A robot's wrist hangs on this turning part, with the harness inside it; 2,000 a year. Along its axis from the elbow joint, taper roller bearings of 130 and 110 bore sit at 150 to 195 and -178 to -140, the second against a ring 6 thick; then come a gear of 105 bore to -228 with a 20 x 12 x 40 key, an M100 x 2 nut, and lip seals on Ø95 at -306 to -294 and on Ø170 at 198 to 213. The wrist bolts on at 640 with a Ø170 pilot, an 8 mm dowel and twelve M12 on R103 in four groups of three, a cable clamp sits inside at 508, held by an M8 screw through a loose pad 6 thick on the outside, a plug fills a 42 by 126 opening at 388, and the load is 4.1 kNm of bending at the front bearing and 3.5 kNm of peak torque.

The part is a long hollow shaft with a flange, thick at one end and wide at the other. Turned from solid it would become mostly chips, so I cast it lying, in ductile iron round a core, and turn and grind its seats.

The diameters fall from the front bearing to the rear, so that every part slides on from behind and the nut draws gear, bearing and ring against one shoulder. The bore is 72 at the rear, 90 between the bearings and about 150 further on, where the clamp needs room. Just behind the front bearing, Ø124 over Ø90 bears about 28 MPa, and less than 70 at peak. The walls ahead of it are about 14 thick, for stiffness.

Two flats run along the front part. One has the plugged opening and the seat of the clamp's screw. The flange is 20 thick, and its screws go in from behind, so the wrist comes off without being opened.

The model, in FreeCAD:

```python
"""Upper arm tube."""

import math
import FreeCAD as App
import Part
from FreeCAD import Vector

X, Y, Z = Vector(1, 0, 0), Vector(0, 1, 0), Vector(0, 0, 1)


def polar(radius, angle, centre=(0, 0)):
    return centre[0] + radius * math.cos(math.radians(angle)), centre[1] + radius * math.sin(math.radians(angle))


def clusters(groups, start, radius, count, step):
    """Evenly spaced groups of points on one circle; step is the angle inside a group."""
    return [polar(radius, start + g * 360 / groups + (k - (count - 1) / 2) * step) for g in range(groups) for k in range(count)]


def rect(u0, u1, v0, v1, r=0):
    """Outlines are lists of corners (u, v, radius); u, v are y, z across X."""
    return [(u0, v0, r), (u1, v0, r), (u1, v1, r), (u0, v1, r)]


CLEARANCE = {8: 9, 12: 13.5}

STOCK = 3  # on cast faces that are machined
TIGHT = 0.02  # interference of a keyed hub, which goes on warm, or of a bearing in its seat
SHRUNK = 0.06  # the same for a hub on a diameter over 100; the 130 bearing keeps to TIGHT, and the 110 slides on with 0.02 of play
ELBOW_FRONT = 215
FRONT_BEARING = 150
REAR_BEARING = -140
SPACER_T = 6  # between the rear cone and the shaft's shoulder ahead of it; it is ground to the measured pair, for 0.05 of preload
TUBE_END, TUBE_FLANGE_T, WRIST_R, TUBE_FLAT = 640, 20, 117, 90
WRIST_PILOT, WRIST_PLAY, WRIST_DOWEL = 170, 0.16, (103, 0)
WRIST_SCREWS = clusters(4, 45, 103, 3, 15)
TUBE_WINDOW, TUBE_PAD = 388, 508
WINDOW_WALL = 8
CLAMP_SEAT, CLAMP_GRIP = -68, 28

KEYS = {105: (20, 12)}  # width and height, by shaft; the hollow 105 takes a smaller key than the standard gives it


def outline(corners, u, v, origin=Vector(0, 0, 0)):
    """The wire of a polygon with rounded corners, in the plane of u and v."""
    points, spans = [origin + u * c[0] + v * c[1] for c in corners], []
    for k, corner in enumerate(corners):
        here, radius = points[k], corner[2] if len(corner) > 2 else 0
        if not radius:
            spans.append((here, None, here))
            continue
        back = (points[k - 1] - here).normalize()
        on = (points[(k + 1) % len(points)] - here).normalize()
        half = back.getAngle(on) / 2
        reach = radius / math.tan(half)
        crown = here + (back + on).normalize() * (radius / math.sin(half) - radius)
        spans.append((here + back * reach, crown, here + on * reach))
    edges = []
    for (start, crown, end), (following, _, _) in zip(spans, spans[1:] + spans[:1]):
        if crown is not None:
            edges.append(Part.Arc(start, crown, end).toShape())
        if (following - end).Length > 1e-6:
            edges.append(Part.makeLine(end, following))
    return Part.Wire(edges)


def prism(start, end, u0, u1, v0, v1, r=0, draft=0):
    """A block along X that narrows toward its end by the draft angle."""
    near = outline(rect(u0, u1, v0, v1, r), Y, Z, X * start)
    if not draft:
        return Part.Face(near).extrude(X * (end - start))
    by = abs(end - start) * math.tan(math.radians(draft))
    far = outline(rect(u0 + by, u1 - by, v0 + by, v1 - by, r and r - by), Y, Z, X * end)
    return Part.makeLoft([near, far], True, True)


def turned(profile):
    """A profile of (radius, z[, corner radius]) revolved about the z axis."""
    return Part.Face(outline(profile, X, Z)).revolve(Vector(0, 0, 0), Z, 360)


def ring(bore, d, z0, z1):
    """The profile of a ring."""
    r0, r1 = bore / 2, d / 2
    return [(r0, z0), (r1, z0), (r1, z1), (r0, z1)]


def drill_body(place, up, d, depth):
    """A drill that enters at place, against the direction up."""
    r, down = d / 2, up * -1
    shank = Part.makeCylinder(r, depth + 1, place + up, down)
    tip = Part.makeCone(r, 0, 0.6 * r, place + down * depth, down)
    return shank.fuse(tip)


def zero_mark(place, up):
    """A drilled dot; the two at a joint stand in line at its zero, where the turn count is set."""
    return drill_body(place, up, 3, 1)


TUBE_REAR, TUBE_BORE = -312, 72
TUBE_SHAFT = [(46.5, TUBE_REAR), (47.5, TUBE_REAR + 1), (47.5, -250), (48.5, -250), (50, -248.5), (50, -232), (48, -232), (48, -227), (51.5, -227), ((105 + SHRUNK) / 2, -226), ((105 + SHRUNK) / 2, -177), (54, -177), (54.99, -176), (54.99, REAR_BEARING + SPACER_T), (62, REAR_BEARING + SPACER_T),
              (62, 142), (65 + TIGHT / 2, 150), (65 + TIGHT / 2, FRONT_BEARING + 45), (84, FRONT_BEARING + 45), (85, FRONT_BEARING + 46), (85, ELBOW_FRONT + 3)]  # seal land, M100 x 2, wheel seat, bearing seats, seal land
TUBE_SKIN = [(112, ELBOW_FRONT), (112, 232, 6), (101, 246, 20), (90, 335, 300), (87, TUBE_END - TUBE_FLANGE_T - STOCK, 3), (WRIST_R, TUBE_END - TUBE_FLANGE_T - STOCK)]
TUBE_HOLES = [drill_body(Vector(x, y, TUBE_END - TUBE_FLANGE_T), Z * -1, CLEARANCE[12], TUBE_FLANGE_T + 1) for x, y in WRIST_SCREWS]
TUBE_HOLES += [
    drill_body(Vector(*WRIST_DOWEL, TUBE_END), Z, 8, 15),
    drill_body(Vector(CLAMP_SEAT - CLAMP_GRIP, 0, TUBE_PAD), X * -1, CLEARANCE[8], CLAMP_GRIP + 1),
    zero_mark(Vector(112, 0, 224), X),
]
MAIN_KEY = (-203, 40)  # middle and length


def tube_outside():
    body = turned([(0, TUBE_REAR - STOCK), (52, TUBE_REAR - STOCK), (58, -180), (58, -146), (65, -137), (65, 138), (68, 146), (68, FRONT_BEARING + 42), (88, FRONT_BEARING + 42), (88, ELBOW_FRONT), *TUBE_SKIN,
                   (WRIST_R, TUBE_END + STOCK), (88, TUBE_END + STOCK), (88, TUBE_END + 9), (0, TUBE_END + 9)])
    for side in (-1, 1):
        pad = prism(side * 70, side * TUBE_FLAT, -44, 44, 262, 590, 20, draft=20)
        pad = pad.makeFillet(4, [e for e in pad.Edges if abs(e.CenterOfMass.x - side * TUBE_FLAT) < 0.001])
        body = body.fuse(pad).removeSplitter()
        body = body.cut(prism(side * TUBE_FLAT, side * 102, -60, 60, 300, 590, draft=-45)).removeSplitter()
    return body


def tube_room():
    room = turned([(0, TUBE_REAR - 60), (TUBE_BORE / 2, TUBE_REAR - 60), (TUBE_BORE / 2, -130), (45, -100), (45, 205, 30), (76, 275, 40), (73, 600), (73, TUBE_END + 70), (0, TUBE_END + 70)])
    room = room.fuse(prism(-60, -130, -21, 21, TUBE_WINDOW - 63, TUBE_WINDOW + 63, 12)).removeSplitter()
    room = room.fuse(prism(-60, WINDOW_WALL - TUBE_FLAT, -25, 25, TUBE_WINDOW - 67, TUBE_WINDOW + 67, 16)).removeSplitter()
    return room.cut(prism(-80, CLAMP_SEAT, -45, 45, TUBE_PAD - 30, TUBE_PAD + 30))


def keyseat(shaft, middle, length):
    """DIN 6885 A seat, on the +x side of a shaft along z."""
    width, height = KEYS[shaft]
    return prism(shaft / 2 - 0.6 * height, shaft / 2 + 1, -width / 2, width / 2, middle - length / 2, middle + length / 2, width / 2)


tube = tube_outside().cut(tube_room())
tube = tube.cut(turned([(0, TUBE_REAR), *TUBE_SHAFT, (130, ELBOW_FRONT + 3), (130, TUBE_REAR - 10), (0, TUBE_REAR - 10)]))
pilot = (WRIST_PILOT - WRIST_PLAY) / 2
tube = tube.cut(turned([(0, TUBE_END + 6), (pilot - 1, TUBE_END + 6), (pilot, TUBE_END + 5), (pilot, TUBE_END), (130, TUBE_END), (130, TUBE_END + 20), (0, TUBE_END + 20)]))
tube = tube.cut(turned(ring(184, 260, TUBE_END - TUBE_FLANGE_T - 5, TUBE_END - TUBE_FLANGE_T)))
tube = tube.cut(keyseat(105, *MAIN_KEY))
for hole in TUBE_HOLES:
    tube = tube.cut(hole)

result = tube.removeSplitter()
Part.show(result)
```
